Six walls close the sides of a drone's hub, one between each pair of neighbouring arms. This note covers one wall; 300 are needed a year.

The hub's floor and deck are flat plates 126 mm apart. Each has two M5 clearance holes for the wall, 82 mm either side of its middle, on a line 305 mm from the hub's centre and 11 mm inside the plates' edge. A bead of sealant closes the joints between the wall and both plates. At both ends the wall must meet a foam seal. The seals sit on the arms' centrelines, 30 degrees either side of the wall's middle. Each is 94 mm wide across its arm and spans 318 to 326 mm from the hub's centre.

The arm roots carry the flight loads. The wall keeps the plates apart and must stand a 200 N push on its middle from handling. Outside there is rain, smoke and spray.

Screws have to enter the wall's edges, and a thin sheet has no edge to tap. I therefore extrude a 6063-T6 profile: a 2.4 mm web, 250 mm wide, with five round ribs of 10 mm at 41 mm pitch. Each rib has a 4.2 mm bore, the tapping size for M5. After sawing to 126 mm, the two outer ribs are threaded 14 mm deep at both ends, and no deep drilling is needed. A year's panels take 38 m of profile, which one press run covers.

The outer ribs fall on the 82 mm screw positions. The 250 mm width brings both ends to the foam seals.

A 200 N push on the middle bends the web between the screwed ribs: 200 N x 164 mm / 4 = 8.2 N m, or 68 MPa over the panel's height. The ribs then carry it to the plates. Anodising protects the surface.

The part in CadQuery (millimetres):

```python
"""Side panel. The origin is the wall's middle, 305 mm from the hub's centre; x runs along the wall and z up."""

import cadquery as cq

TAP_DRILL = {3: 2.5, 4: 3.3, 5: 4.2, 6: 5, 12: 10.5, 16: 14.5}
ROOT_H = 126
ROOT_THREAD = 14
PANEL_W = 250
PANEL_T = 2.4
RIB_D = 10
RIB_PITCH = 41
RIB_PORT = TAP_DRILL[5]

ribs = (
    cq.Workplane("XY")
    .rarray(RIB_PITCH, 1, 5, 1)
    .circle(RIB_D / 2)
    .extrude(ROOT_H / 2, both=True)
)

panel = (
    cq.Workplane("XY")
    .box(PANEL_W, PANEL_T, ROOT_H)
    .edges("|Z")
    .fillet(0.8)
    .union(ribs)
    .faces(">Z")
    .workplane(origin=(0, 0, 0))
    .rarray(RIB_PITCH, 1, 5, 1)
    .hole(RIB_PORT)
)

for end in (">Z", "<Z"):
    panel = (
        panel.faces(end)
        .workplane(origin=(0, 0, 0))
        .rarray(4 * RIB_PITCH, 1, 2, 1)
        .hole(5, ROOT_THREAD)  # M5
    )

result = panel
```
